- Passes torque from a gearbox pinion to the pinion shaft of a robot's wrist, in oil, at up to 67 rpm.
- Driving pinion: 24 teeth, module 2, 20° pressure angle, 22 wide. Centre distance 90, which can grow by 0.3 when the next mesh is set.
- Ratio 2.75.
- Shaft seat: 42.06 across and 20 long, with a 6 × 6 × 14 key, against a shoulder 59 across.
- A large wheel turns 2 mm behind that shoulder's face and overlaps this gear, so nothing may stand out there.
- Torque 340 N m rated, 716 N m at peak, in both directions.
- The shop can harden gears and grind bores, but not teeth.
- 200 a year.

The ratio and the 90 centre distance fix 66 teeth of module 2, which makes the gear 136 across. I keep it a flat disc 20 wide, the length of the seat, so it clears the wheel behind it.

At rated torque the teeth push with 340 / 0.066 = 5.2 kN, and with 10.8 kN at peak. That calls for case-hardened 16MnCr5. The blank is turned, broached and hobbed, then hardened, and only the bore is ground. The teeth are cut 0.08 thin, so that what hardening moves can't make them bind.

A key alone would hammer loose as the torque reverses. The bore is therefore 42.00, and the gear is shrunk on with 0.06 of interference. That presses with about 130 MPa, and at a friction of 0.12 it holds close to 790 N m, more than the peak. The key, in a slot 2.8 deep, is no second safeguard: alone at peak it would take 716 / 0.021 = 34 kN on a flank of at most 14 × 2.5, which is nearly 1000 MPa and crushes it. The shrink fit has to carry the torque by itself, and 0.055 of interference is the least that holds the peak. Both ends of the bore are chamfered by 0.5 for the shrinking.

CAD program (CadQuery, mm):

```python
"""Axis 5 intermediate gear."""

import math
import cadquery as cq

KEY = 6
KEYWAY = 2.8

idler_teeth = 66
idler_width = 20
idler_bore = 42
FIRST_MODULE = 2
BACKLASH = 0.08


def polar(radius, angle):
    return (radius * math.cos(math.radians(angle)), radius * math.sin(math.radians(angle)))


def tooth_gaps(module, teeth, width):
    """What the hob takes: involute gaps, with a tooth on +x."""
    pressure = math.radians(20)
    pitch_r = module * teeth / 2
    base_r, root_r, tip_r = pitch_r * math.cos(pressure), pitch_r - 1.25 * module, pitch_r + 1.1 * module
    thick = (module * math.pi / 2 - BACKLASH) / (2 * pitch_r) + math.tan(pressure) - pressure

    def flank(r, hand):
        roll = math.acos(min(1, base_r / r))
        return polar(r, 180 / teeth + hand * (180 / teeth - math.degrees(thick - math.tan(roll) + roll)))

    low = max(base_r, root_r + 0.2)
    left, right = ([flank(low + (tip_r - low) * (k / 4) ** 1.5, hand) for k in range(5)] for hand in (-1, 1))
    gap = (
        cq.Workplane("XY")
        .moveTo(*left[0])
        .lineTo(*flank(root_r, -1))
        .lineTo(*flank(root_r, 1))
        .lineTo(*right[0])
        .threePointArc(right[1], right[2])
        .threePointArc(right[3], right[4])
        .threePointArc(flank(tip_r, 0), left[4])
        .threePointArc(left[3], left[2])
        .threePointArc(left[1], left[0])
        .close()
        .extrude(width)
        .val()
    )
    return cq.Workplane("XY").polarArray(0, 0, 360, teeth).eachpoint(lambda loc: gap.moved(loc))


tip_r = FIRST_MODULE * (idler_teeth / 2 + 1)

blank = (
    cq.Workplane("XY")
    .circle(tip_r)
    .circle(idler_bore / 2)
    .extrude(idler_width)
    .edges("%CIRCLE")
    .edges(cq.selectors.RadiusNthSelector(0))
    .chamfer(0.5)
)

keyway = (
    cq.Workplane("XY")
    .box(idler_bore / 2 + KEYWAY, KEY, idler_width, centered=(False, True, False))
)

result = blank.cut(keyway).cut(tooth_gaps(FIRST_MODULE, idler_teeth, idler_width))
```
